Two folding blades are carried by this part on top of a drone's motor, 800 a year. From the motor's axis and its flat top, 23 mm across, two M3 screws go down at 7.5 mm to each side, a shaft head 9 mm across stands 1.5 mm proud in the middle, and each blade turns on a 4 mm shoulder screw at 22 mm, with its nut, 4 mm high, below, where the motor's top has sloped down by 5.5 mm, and a washer at 5.7 mm height; the blade's root is 16 mm wide and rounded about the pivot, and must swing 90° each way. A separate strap over both blades, its underside at 12.2 mm and with a 6 mm hole for the head of each M3 screw, shares the load and needs a gap beneath it, while at 4,500 rpm each blade pulls outward with 640 N and lifts with 18.5 N at 182 mm.

Lift and outward pull bend this part in opposite senses. If the strap gave no help, 18.5 N at 169 mm from the ear's root would bring 3.1 N m to a section 14 x 2.7 mm, or 184 MPa. The pull acts 4.6 mm above the ear's middle, so it would bend it back with 2.9 N m and add 17 MPa of tension. 7075 takes either alone with room to spare, so the ears can stay thin.

It is milled as one block with an ear to each side. The ears lie 3 mm above the motor's flat top, which together with the slope beyond it makes room for the nuts. The block ends 9 mm from each pivot, 1 mm clear of the round blade root, and the waisted outline lets a blade swing past 90°.

At 11.6 mm the block stays 0.6 mm below the strap, so the strap clamps the blades and not the block. The pivot holes are 4.03 mm for a close fit. A 9.1 mm bore from below centres the yoke on the shaft's head.

CAD program (CadQuery, mm):

```python
"""Propeller yoke. A block on the bell, with an ear under each blade."""

import cadquery as cq

CLEAR = {2.2: 2.5, 3: 3.4, 4: 4.5}
COUNTERBORE = 6  # for the head of ISO 4762 M3
SLIP = 0.1  # play of the bore on the shaft's head, in diameter
SHAFT_HEAD = (9, 1.5)
BLADE_PIVOT = 22
BLADE_ROOT = (8, 4.5, 10)  # radius, thickness, flat length
BLADE_WASHER = (4.3, 12, 1)
YOKE_END = 9
YOKE_MIDDLE = 9.5
YOKE_WAIST = (7, 6)  # half width, radius
YOKE_FOOT = 3
YOKE_EAR = 2.7
YOKE_SLOT_X = 13
STRAP_Z = YOKE_FOOT + YOKE_EAR + BLADE_ROOT[1] + 2 * BLADE_WASHER[2]
YOKE_DRAW = 0.6  # the gap under the strap's middle, which takes up the tolerance and wear of that stack
YOKE_H = STRAP_Z - YOKE_DRAW
YOKE_PIVOT_D = 4.03
YOKE_PILOT = (SHAFT_HEAD[0] + SLIP, 9)  # on the shaft's head: diameter, depth
YOKE_SCREW = 7.5
YOKE_SCREW_SEAT = 10
YOKE_PINS, YOKE_SCREWS = ([(-x, 0), (x, 0)] for x in (BLADE_PIVOT, YOKE_SCREW))


def yoke_block():
    waist, radius = YOKE_WAIST
    return (
        cq.Workplane("XY")
        .polyline([(-BLADE_PIVOT, -waist), (-YOKE_SLOT_X + 2, -waist), (0, -YOKE_MIDDLE), (YOKE_SLOT_X - 2, -waist), (BLADE_PIVOT, -waist),
                   (BLADE_PIVOT, waist), (YOKE_SLOT_X - 2, waist), (0, YOKE_MIDDLE), (-YOKE_SLOT_X + 2, waist), (-BLADE_PIVOT, waist)])
        .close()
        .extrude(YOKE_H)
        .union(cq.Workplane("XY").pushPoints(YOKE_PINS).circle(YOKE_END).extrude(YOKE_H))
        .edges("|Z")
        .filter(lambda e: abs(e.Center().x) < BLADE_PIVOT - 1)
        .fillet(radius)
    )


yoke = yoke_block()
slot_center = YOKE_SLOT_X + BLADE_PIVOT / 2
for z, height in ((0, YOKE_FOOT), (YOKE_FOOT + YOKE_EAR, YOKE_H)):
    yoke = yoke.cut(
        cq.Workplane("XY", origin=(0, 0, z))
        .pushPoints([(-slot_center, 0), (slot_center, 0)])
        .rect(BLADE_PIVOT, BLADE_PIVOT)
        .extrude(height)
    )

top = cq.Workplane("XY", origin=(0, 0, YOKE_H))
yoke = (
    yoke.copyWorkplane(top)
    .pushPoints(YOKE_SCREWS)
    .cboreHole(CLEAR[3], COUNTERBORE, YOKE_H - YOKE_SCREW_SEAT)
    .copyWorkplane(top)
    .pushPoints(YOKE_PINS)
    .hole(YOKE_PIVOT_D)
)

pilot_d, pilot_depth = YOKE_PILOT
result = yoke.cut(cq.Workplane("XY").circle(pilot_d / 2).extrude(pilot_depth))
```
